A robot's battery pack is lowered into its hull and stands on two equal supports. Design one of them.

- The pack weighs 11 kg and has a flat underside of 181 × 167 mm.
- A strap 25 mm wide and 1 mm thick runs under the pack's middle, along the 167 mm side. A bonded plate also reaches down there, up to 27 mm either side of the middle. The supports must keep clear of both.
- The pack's underside must stand 5 mm above the hull's floor, so that its plug meets a fixed socket.
- The floor is flat, painted aluminium.
- Jolts of 3 g on stairs; the pack should not slide or rattle.
- Two guides on the floor, at the pack's middle, and foam strips on the bulkheads hold it sideways. Two foam pads under the lid, 40 × 150 mm each, are squeezed from 12 to 8 mm and press it down.
- Water, and traces of battery acid, can collect on the floor.
- 200 supports a year.

A flat strip of rubber does what is left to do here: it cushions, grips and sets the height. Its grip alone would not hold the pack: at a friction of 0.7 the pack's weight gives 76 N, and a sideways jolt of 3 g pushes with 324 N. That is the work of the guides, the bulkheads and the lid's pads. I choose solid EPDM because it stands water and dilute acid, and because foam would sink and take the plug out of line.

The strip is 5 mm thick, as the socket demands. It measures 40 × 150 mm, almost the depth of the pack. Two of them, glued to the floor 60 mm either side of the middle, begin 40 mm out and so clear the strap and the plate.

Together they offer 12,000 mm². The pack presses with 108 N, or 0.009 MPa, and with under 0.03 MPa at 3 g. The lid's foam, squeezed by a third over the same area, adds at most about 0.1 MPa. Even at 0.13 MPa, rubber with a modulus of 4 MPa sinks by under 0.2 mm, so they hardly give.

The corners are rounded to 8 mm, as a square corner is where a glued mat starts to lift. It is cut from sheet, so there is no mould to pay for.

The model, in CadQuery:

```python
"""Battery mat."""

import cadquery as cq

MAT_T = 5

result = cq.Workplane("XY").rect(40, 150).extrude(MAT_T).edges("|Z").fillet(8)
```
